If the robot's controller fails, a pin under the turning frame has to run into something solid on the base. That is your part; we need 600 a year.

Measure from the turning axis and the floor. The pin is 46 mm across, runs at radius 263 and ends 195 mm above the floor. Over its lowest 20 mm it has two spanner flats, 41 mm apart, which face along its path. At the rear, the base offers a slot 32 mm wide and 20 mm deep, from radius 291 to 349, with its floor at height 172. The slot's cheeks begin at radius 291. Two M12 threads stand in its floor at radii 303 and 326. A gearbox flange reaches out to radius 287 with its top at height 178, and must not be touched.

The frame must turn freely through ±170°. The pin bends at 51 kN, and your part must survive that.

The slot's cheeks lie outside the pin's path, so the block needs a heel in the slot and a nose that reaches inwards over the gearbox flange. I saw it from bright-drawn C45 flat bar, 31.75 × 44.45 mm and 98 mm long; hot-rolled bar is not true enough for the slot. One milled step, 7 mm high, lifts the nose 1 mm clear of the flange.

The top stands at 216 mm, so pin and block overlap by 21 mm. At this width they meet at 171.5°, just past the working range.

The slot's cheeks take the blow; two M12 screws keep the block from tipping. The nose is weakest at its root, 30 mm from the pin's centre: 51 kN × 30 mm on a section 37.5 mm high and 31.75 mm wide gives about 240 MPa. The pin strikes the top edge, above its flats and 18.7 mm above the nose's middle, and this twist adds about 115 MPa of shear. Together they equal a pull of about 315 MPa, which bright-drawn C45 bears without yielding, as it holds over 350 MPa; normalised bar, at 305 MPa, would not. The top edge itself will be dented, as the pin's full width meets only its uppermost 1.5 mm; this is 30 mm from the root and does not weaken it.

CAD program (OpenSCAD, mm):

```openscad
// Stop block. Z = 0 is the slot's floor, at height 172; X = 0 lies at radius 290, and +X points to the turning axis.

$fn = 96;
eps = 0.01;

CLEAR_M12 = 13.5;
DECK = 160;
HUB_FLANGE_T = 18;
STOP_SCREWS = [[-13, 0], [-36, 0]];
STOP_SEAT = 172;
STOP_BLOCK = [98, 31.75, 44.45];
STOP_HEEL = DECK + HUB_FLANGE_T + 1 - STOP_SEAT;  // the heel stands in the slot, and the nose reaches over the hub's flange

module screws() {
    for (spot = STOP_SCREWS)
        translate([spot[0], spot[1], -eps])
            cylinder(d = CLEAR_M12, h = STOP_BLOCK[2] + 2 * eps);
}

module nose() {
    translate([0, -STOP_BLOCK[1] / 2 - eps, -eps])
        cube([STOP_BLOCK[0] / 2 + eps, STOP_BLOCK[1] + 2 * eps, STOP_HEEL + eps]);
}

difference() {
    translate([-STOP_BLOCK[0] / 2, -STOP_BLOCK[1] / 2, 0])
        cube(STOP_BLOCK);
    screws();
    nose();
}
```
